Top fitting of a small oil-filled shock absorber, which hangs from a ball on a model buggy. Need: 120,000 a year.

All heights are measured down the shock from the ball's centre.

- Ball: 5.8 mm across, on a stud whose hexagon begins 3.7 mm to one side. The shock tilts up to 12 degrees and must snap off for service.
- Screwed cap: a 9.6 mm hole from 6.3 to 7.8, then a 12 x 0.75 mm internal thread. The cap pulls this part down.
- Rubber diaphragm: its lip, 7.4 mm inside and 11.6 outside, must be pressed down to a top face at 9.0.
- Air above the diaphragm takes up the rod's 113 mm³; the diaphragm's own hollow is small, so more air room is welcome.
- Load: 100 N along the shock.

One moulding does two jobs here: a ball socket above, and a clamp for the diaphragm below. Unfilled PA6 suits both, since the socket must stretch over the ball.

The socket is 5.9 mm inside with 5.39 mm mouths, in a ring 4 mm wide that leaves 1.7 mm to the stud's hexagon. Below it the neck flares to 9.4 mm, which passes the cap's hole with 0.1 mm all round.

A flange, 11.1 mm across and 1.2 mm thick, sits between 7.8 and 9.0. It slips through the cap's thread, and the cap's shoulder draws it down on the rubber lip.

The underside is hollowed to about 6 mm across and 2.5 mm deep. That adds some 60 mm³ of air and keeps the flared part from becoming a thick lump. The rim of the hollow stays inside the lip, so the flange bears on the lip's full inner edge.

CAD program (CadQuery, mm):

```python
"""Shock eye. The cap draws its flange down on the diaphragm's lip."""

import cadquery as cq

BALL = 5.8
CAP_TOP = 6.3
EYE_FLANGE = 7.8
EYE_END = 9


def ball_eye():
    """A ring about x that snaps over a ball."""
    ring = cq.Workplane("YZ").circle(4.3).extrude(2, both=True).edges("%CIRCLE").fillet(0.6)
    ball = cq.Workplane("YZ").sphere(BALL / 2 + 0.05)
    mouth = cq.Workplane("YZ").circle((BALL - 0.41) / 2).extrude(3, both=True)
    return ring.cut(ball).cut(mouth)


eye = (
    cq.Workplane("XZ")
    .polyline([
        (0, 3.4),
        (1.9, 3.4),
        (4.7, CAP_TOP - 0.8),
        (4.7, EYE_FLANGE),
        (5.55, EYE_FLANGE),
        (5.55, EYE_END),
        (3.1, EYE_END),
        (2.8, 7),
        (0, 6.5),
    ])
    .close()
    .revolve(360, (0, 0, 0), (0, 1, 0))
    .union(ball_eye())
)

result = eye
```
